When this 4.3 kg robot has fallen, it gets up by pushing on the tips of its forearms, on short carpet. Bare anodised metal slips there. Design something that grips.

Each forearm is a folded aluminium channel. Its two flanges have flat outer sides, and each side gets one of your parts, so we need 40 a year. Datum: the tip of the arm, at the end of the fold's radius. From there the flat is 9 mm wide up to the flange's free edge, and runs back more than 90 mm. The free corner at the tip is rounded to 8 mm.

Each arm carries about 10 N while pushing. Nothing may stand past the flange's edges, where it would catch and peel.

Only the end of the arm meets the floor, so the pad covers the last 35 mm of the flange and not its whole length.

It is cut from 0.5 mm rubber sheet and glued on. Cutting from a drawing needs no mould or die, which suits 40 pieces a year. The thin sheet adds only 1 mm to the arm's width over both sides, and little edge for the carpet to catch.

The outline follows the flat: 9 mm wide, starting where the fold's radius ends, because rubber glued over the bend would lift. The outer corner at the tip has the flange's own 8 mm radius, so no rubber hangs over.

That outline is cut last. A pad cut to it beforehand and glued on 0.5 mm out of place would stand 0.5 mm past an edge. One drawn 0.5 mm smaller would bare the metal at the tip, just where the arm pushes. So each pad is glued on as a plain strip, 36 x 10 mm, which reaches 1 mm past the tip and the free edge. Once the glue has set, a knife led along the metal trims it flush, corner and all.

The area is about 300 mm². With the forearm flat on the floor, even all 10 N on one pad press with only 0.03 MPa. When the arm leans on its tip, less of the pad bears: if it is the last 5 mm, about 32 mm², the pressure is 0.3 MPa. That is still little for rubber, so wear and the glue's hold matter more than strength, most of all at the tip. Both are to be tested on carpet.

The pads don't cover the channel's end, because rubber there would stand past the flange's edges. An upright forearm would stand on bare metal there and slip. So the designer of the getting-up motion is asked to lean each forearm toward one of its flat sides, by the shoulder's pitch, at least 45° from upright for as long as it pushes. At 45° the pad's edge lies 0.5 x sin 45° = 0.35 mm lower than the metal's, and the pad faces the floor as squarely as the bare end does. Whether that lean is enough is to be tested on carpet too.

The part in CadQuery (millimetres):

```python
"""Forearm pad. Grips the floor when the robot gets up. Origin at the forearm's tip."""

import cadquery as cq

LIGHT = 1.5
FOREARM_FLANGE = 12
FOREARM_TIP_RADIUS = 8
PAD_LENGTH, PAD_THICK = 35, 0.5

# The pad as trimmed: it is glued on as a strip 36 x 10, then cut flush with the flange's tip and free edge
width = FOREARM_FLANGE - 2 * LIGHT
result = (
    cq.Workplane("XY")
    .moveTo(-PAD_LENGTH, 0)
    .lineTo(0, 0)
    .lineTo(0, width)
    .lineTo(-PAD_LENGTH, width)
    .close()
    .extrude(PAD_THICK / 2, both=True)
    .edges("|Z and >X and >Y")
    .fillet(FOREARM_TIP_RADIUS)
)
```
